- Drives a 96-tooth spur wheel from a gearmotor, 4:1 slower, in both directions. 60 a year.
- Wheel: module 1.5, 20° pressure angle, axis 90 mm from the motor's.
- Motor shaft: points down, 10 mm in diameter, with a flat 4 mm from its axis that runs 28 mm up from the tip.
- Datum: tip of the motor shaft, z up. The wheel's teeth lie from z = 1 to 13; the motor's mounting plate begins at z = 30.
- Torque 3 N m at stall, speed 7.2 rpm.
- It goes on from below, after the motor is bolted to its plate, and must come off again.

The ratio asks for 24 teeth: a pitch diameter of 36 mm, 39 mm over the tips. With the 144 mm wheel that gives the 90 mm between axes.

At stall the teeth carry 3 N m/0.018 m = 167 N. Over the wheel's 12 mm face this is about 27 MPa at the tooth root, so plain C45 is enough without hardening. The teeth are hobbed and made 0.1 mm thinner for backlash. They are 14 mm long, 1 mm more than the wheel's at each end, so small errors in height don't shorten the mesh.

Above the teeth a 26 mm hub runs on to z = 26, which leaves 4 mm under the plate. An M5 set screw at z = 20 presses on the shaft's flat, clear of the teeth. The hub's wall gives its thread 8 mm.

CAD program (CadQuery, mm):

```python
"""Pinion."""

import math
import cadquery as cq

EDGE = 0.5  # the chamfer on turned edges
MODULE = 1.5
PINION_TEETH = 24
BACKLASH = 0.1
PINION_W = 14
PINION_HUB = 26
GEAR_H = 26
PINION_SCREW_Z = 20
MOTOR_SHAFT = 10


def polar(r, angle):
    return (r * math.cos(math.radians(angle)), r * math.sin(math.radians(angle)))


def tooth_gaps(count, width):
    """Of an involute spur gear of 20 degrees, with a tooth on +x."""
    pitch = MODULE * count / 2
    base, root, tip = pitch * math.cos(math.radians(20)), pitch - 1.25 * MODULE, pitch + MODULE
    involute = lambda r: math.degrees(math.tan(a := math.acos(min(base / r, 1))) - a)
    half = lambda r: math.degrees((math.pi * MODULE / 2 - BACKLASH) / (2 * pitch)) + involute(pitch) - involute(r)
    start, middle = max(base, root + 0.35 * MODULE), 180 / count
    flank = [polar(r, middle - half(r)) for r in (start, pitch + 0.1 * MODULE, tip + 0.3)]
    foot = polar(root, middle - half(start) - math.degrees(0.2 * MODULE / root))
    opposite = [(x, -y) for x, y in flank]
    gap = (
        cq.Workplane("XY")
        .moveTo(*foot)
        .lineTo(*flank[0])
        .threePointArc(flank[1], flank[2])
        .lineTo(*opposite[2])
        .threePointArc(opposite[1], opposite[0])
        .lineTo(foot[0], -foot[1])
        .close()
        .extrude(width)
        .val()
    )
    return cq.Workplane("XY").polarArray(0, middle, 360, count).eachpoint(lambda loc: gap.moved(loc))


def gear_blank(count, width, hub, bore):
    tip, r = MODULE * (count + 2) / 2, hub / 2
    return (
        cq.Workplane("XZ")
        # The inner edge of the hub's half section, downward, with a lead-in at each end
        .moveTo(bore / 2 + EDGE, GEAR_H)
        .lineTo(bore / 2, GEAR_H - EDGE)
        .lineTo(bore / 2, EDGE)
        .lineTo(bore / 2 + EDGE, 0)
        .lineTo(tip, 0)
        .lineTo(tip, width)
        .lineTo(r + 1, width)
        .tangentArcPoint((r, width + 1), relative=False)
        .lineTo(r, GEAR_H - EDGE)
        .lineTo(r - EDGE, GEAR_H)
        .close()
        .revolve(360, (0, 0, 0), (0, 1, 0))
    )


screw_hole = cq.Workplane("YZ").center(0, PINION_SCREW_Z).circle(5 / 2).extrude(PINION_HUB)

pinion = (
    gear_blank(PINION_TEETH, PINION_W, PINION_HUB, MOTOR_SHAFT)
    .cut(tooth_gaps(PINION_TEETH, PINION_W))
    .cut(screw_hole)
)

result = pinion
```
